The cable connections of a factory robot sit on a steel plate that closes an opening in its cast base. Design the seal between the two. It keeps out cardboard and flour dust and the odd splash, at 0 to 45 °C, and must survive the plate being taken off for service.

All positions are from the centre of the opening, which is 200 × 144 mm with square corners. The plate measures 244 × 190 mm with 10 mm corners. Eight M6 screws hold it, at (±111, ±84), (±111, 0) and (0, ±84) mm. Each passes through a steel washer, 12 mm in diameter and 1.6 mm thick, that lies between casting and plate, so the plate always seats metal to metal. We need 400 a year.

The washers set the gap at 1.6 mm, so the seal's thickness alone decides how hard it is squeezed. Sheet of 2 mm is compressed by 0.4 mm, a fifth: enough to follow small unevenness in the cast face, but too much for the plate if the rubber is solid. Solid rubber hardly loses volume, and a strip 22 mm wide and 2 mm thick has little room to spread. At 60 Shore A a fifth takes roughly 10 MPa, or 170 kN over the ring's 16,600 mm². Eight M6 screws give about 130 kN even in class 12.9, so the plate would bow between them. The gasket is therefore closed-cell EPDM sponge, 3 mm thick. The washers squeeze it by 1.4 mm, just under half, for a few kilonewtons in all.

I choose EPDM, a rubber that recovers after long compression, so the gasket can go back after service. Sponge recovers less than solid rubber, but even if it loses half of the 1.4 mm, 0.7 mm of squeeze is left.

The ring fills the whole land between opening and plate edge, 22 mm wide at the sides and 23 mm above and below. Its inner corners are rounded to 4 mm against tearing, and reach 1.7 mm into the square corners of the opening. Eight 12 mm holes let the washers through to the metal and also locate the gasket while the plate is offered up. At least 5 mm of rubber remains on each side of every hole, so the sealing line is unbroken. A flat shape with many holes, repeated all year, suits a steel-rule die, which cuts it in one stroke.

The model, in build123d:

```python
"""Connector gasket."""

from collections import namedtuple
from build123d import *

def corners(x, y):
    return (x, y), (-x, y), (-x, -y), (x, -y)


Ring = namedtuple("Ring", "bore od wide")
GASKET_STOP = Ring(6.4, 12, 1.6)
HUTCH_MOUTH = (200, 144)
CONNECTOR_SCREWS = (*corners(111, 84), (111, 0), (-111, 0), (0, 84), (0, -84))
CONNECTOR_RING = ((244, 190, 10), (*HUTCH_MOUTH, 4))
GASKET = 3  # closed-cell sponge, which the washers let the plate squeeze to 1.6

with BuildPart() as gasket:
    with BuildSketch():
        RectangleRounded(*CONNECTOR_RING[0])
        RectangleRounded(*CONNECTOR_RING[1], mode=Mode.SUBTRACT)
        with Locations(*CONNECTOR_SCREWS):
            Circle(GASKET_STOP.od / 2, mode=Mode.SUBTRACT)
    extrude(amount=GASKET)

result = gasket.part
```
